- Lower leg of a small dancing robot: hangs on the knee servo's discs and holds the ankle servo. 2,000 a year.
- Datum: knee axis, running across; distances downward. The ankle axis is parallel, 60 mm below.
- Knee discs: 19 mm, faces 50.5 mm apart, four M2 threads on a 14 mm circle, a 7.8 mm pilot, 0.5 mm high, on the driving one. The other spins freely, and can be pushed 0.8 mm inward to let the shin pass over the pilot.
- The thigh, 46.5 mm wide over its screw heads, turns between the shin's upper ends as the knee bends 120°.
- Ankle servo: 40.5 mm wide, 20 mm front to back, top at 30 mm. M2 threads in both end faces at 32 and 39 mm, 8 mm to front and rear, and one at 32 mm on the middle line.
- Ankle brackets turn about the ankle axis within a 9.5 mm radius; plugs enter the servo front and rear, below 54 mm.
- Knee torque: 0.57 N m in a lunge, 1.67 N m stalled.

The knee needs 50.5 mm between the cheeks and the ankle servo only 40.5 mm, so the shin is a short channel whose walls step outward on the way up. It is laser-cut from 1.5 mm 5052-H32; the steps are bent first, then the walls.

- The channel is 40.9 mm wide inside, with 0.2 mm of play at each end of the servo, and each wall steps out by 4.8 mm.
- The cheeks clear the thigh's screw heads by 2 mm on each side.
- The front web spans 22.5 to 43 mm and ties the two walls together. Ending there, it leaves the plugs free and stays 7.5 mm above the ankle brackets.
- Four M2 screws a side hold the servo; a fifth hole is spare. The front two holes on each side end only 0.3 mm from the wall's bend, which would pull them oval. So these four are left out of the laser cutting, drilled to 2.4 mm in a jig after bending, and deburred. The program cuts them last, in a step of their own; the flat pattern is made without that step.
- The driving side's step is 19 mm wide and stands at 70°, so 94% of the torque twists it: about 38 MPa in a lunge, but 110 MPa at stall, right at yield in shear. That case must be tested.

The part in build123d (millimetres):

```python
"""Shin. A short channel round the ankle servo, whose walls step out to the knee's horn and idler on the x axis."""

import math
from build123d import *

T = 1.5
M2 = 2
SPARE_HOLE = 3
M2_CLOSE, M2_CLEAR = 2.2, 2.4  # ISO 273: fine on horns and flat plates, medium where holes meet across bends
SHIN = 60
CASE_W = 20
CASE_H = 40.5
CASE_R = CASE_W / 2
FACE = CASE_H / 2
MID = 21
FAR = 28
ROW = 8
HORN_RISE = 5
HORN_PCD = 14
HORN = FACE + HORN_RISE
CHEEK_W = 19
CENTRE_HOLE = 8
CASE_PLAY = 0.2  # between a servo's case and each wall of its channel, for the scatter of two bends
CHANNEL = FACE + CASE_PLAY
TIE_HOLE_X, TIE_HOLE_Y = 14, 6.5  # spare holes, back from the axis and to each side
JOGGLE_ANGLE = 70
WEB, WALL_EDGE = CASE_R + 1, CASE_R + 0.5  # the inside of the shin's web, and the free edge of its walls
SHIN_TOP, SHIN_PLATE, SHIN_JOGGLE = 22.5, 20.5, 21.5
SIDES = (-1, 1)
FIVE_HOLES = [(x, s * ROW) for x in (MID, FAR) for s in SIDES] + [(FAR, 0)]


def sin(degrees):
    return math.sin(math.radians(degrees))


def cos(degrees):
    return math.cos(math.radians(degrees))


def turned(point, angle, origin=(0, 0)):
    """A point of a sketch, turned about the origin and moved."""
    x, y, *radius = point
    return (origin[0] + x * cos(angle) - y * sin(angle), origin[1] + x * sin(angle) + y * cos(angle), *radius)


def outline(*corners):
    """A face through the corners; a third number rounds that corner."""
    face = Face(Wire.make_polygon([c[:2] for c in corners]))
    for x, y, radius in (c for c in corners if len(c) > 2):
        face = face.fillet_2d(radius, [face.vertices().sort_by_distance((x, y, 0))[0]])
    return face


def about_x(*half):
    """The outline of this half and its mirror image in the x axis."""
    return outline(*half, *[(x, -y, *r) for x, y, *r in reversed(half) if y])


def holes(points, d):
    with Locations(*points):
        Circle(d / 2, mode=Mode.SUBTRACT)


def ring(count, start=0):
    """Places on the horn's bolt circle."""
    return [turned((HORN_PCD / 2, 0), start + 360 * k / count) for k in range(count)]


def horn_holes(at, spare=None):
    """The centre hole and the four screw holes for a horn, with spare holes between them."""
    with Locations(at):
        Circle(CENTRE_HOLE / 2, mode=Mode.SUBTRACT)
        holes(ring(4), M2_CLOSE)
        if spare:
            holes(ring(4, 45), spare)


def cheek(reach, width=CHEEK_W, spare=None):
    """A strip along x that ends round about a horn's axis."""
    Rectangle(reach, width, align=(Align.MIN, Align.CENTER))
    with Locations((reach, 0)):
        Circle(width / 2)
    horn_holes((reach, 0), spare)
    if spare:
        holes([(reach - TIE_HOLE_X, s * TIE_HOLE_Y) for s in SIDES], SPARE_HOLE)


def fold(plane, at, heading, angle, width, t=T):
    """Adds a bend at an edge of the flat that lies on plane, and gives the plane of the flange beyond it.
    at: the edge's middle; heading: the way out of the flat; a positive angle folds up."""
    edge = Plane(plane.location * Location((*at, 0), (0, 0, heading)))
    pivot = Axis(edge.origin + edge.z_dir * (2 * t if angle > 0 else -t), edge.y_dir * (-1 if angle > 0 else 1))
    corners = [edge.from_local_coords((0, u * width / 2, z)) for u, z in ((-1, 0), (1, 0), (1, t), (-1, t))]
    revolve(Face(Wire.make_polygon(corners)), pivot, abs(angle))
    swing = lambda v: v.rotate(Axis((0, 0, 0), pivot.direction), abs(angle))
    return Plane(pivot.position + swing(edge.origin - pivot.position), swing(edge.x_dir), swing(edge.z_dir))


def joggle_flat(rise):
    return (rise - 3 * T * (1 - cos(JOGGLE_ANGLE))) / sin(JOGGLE_ANGLE)


def joggle_run(rise):
    return 3 * T * sin(JOGGLE_ANGLE) + joggle_flat(rise) * cos(JOGGLE_ANGLE)


def joggle(plane, at, heading, way, width, rise):
    """Adds the step from the ankle servo's case out to the knee's horn or idler, and gives the plane beyond it."""
    ramp = fold(plane, at, heading, way * JOGGLE_ANGLE, width)
    extrude(ramp * about_x((0, width / 2), (joggle_flat(rise), width / 2)), T, dir=ramp.z_dir)
    return fold(ramp, (joggle_flat(rise), 0), 0, -way * JOGGLE_ANGLE, width)


middle, flat, edge = SHIN_TOP + SHIN_PLATE / 2, CHANNEL - T, WEB - T
front = Plane((0, -WEB - T, -middle), (1, 0, 0), (0, 1, 0))
with BuildPart() as shin:
    with BuildSketch(front):
        Rectangle(2 * flat, SHIN_PLATE)
    extrude(amount=T)
    for s, heading in ((1, 0), (-1, 180)):
        wall = fold(front, (s * flat, 0), heading, 90, SHIN_PLATE)
        with BuildSketch(wall), Locations((edge, -s * middle)):  # about the knee's axis
            corners = [(-edge, SHIN_JOGGLE), (edge, SHIN_JOGGLE), (WALL_EDGE, SHIN - FAR - M2), (WALL_EDGE, SHIN_TOP + SHIN_PLATE, 1), (-edge, SHIN_TOP + SHIN_PLATE)]
            add(outline(*[(x, s * y, *r) for x, y, *r in corners]))
            holes([(y, s * (SHIN - x)) for x, y in FIVE_HOLES if y > -ROW], M2_CLEAR)
        extrude(amount=T)
        with BuildSketch(joggle(wall, (edge, s * (SHIN_JOGGLE - middle)), -s * 90, -1, CHEEK_W, HORN - CHANNEL)):
            cheek(SHIN_JOGGLE - joggle_run(HORN - CHANNEL))
        extrude(amount=T)
    # The front holes lie so near the bends that they are drilled after bending; leave this step out for the flat pattern
    with BuildSketch(Plane.YZ), Locations(*[(y, x - SHIN) for x, y in FIVE_HOLES if y == -ROW]):
        Circle(M2_CLEAR / 2)
    extrude(amount=HORN, both=True, mode=Mode.SUBTRACT)

result = shin.part
```
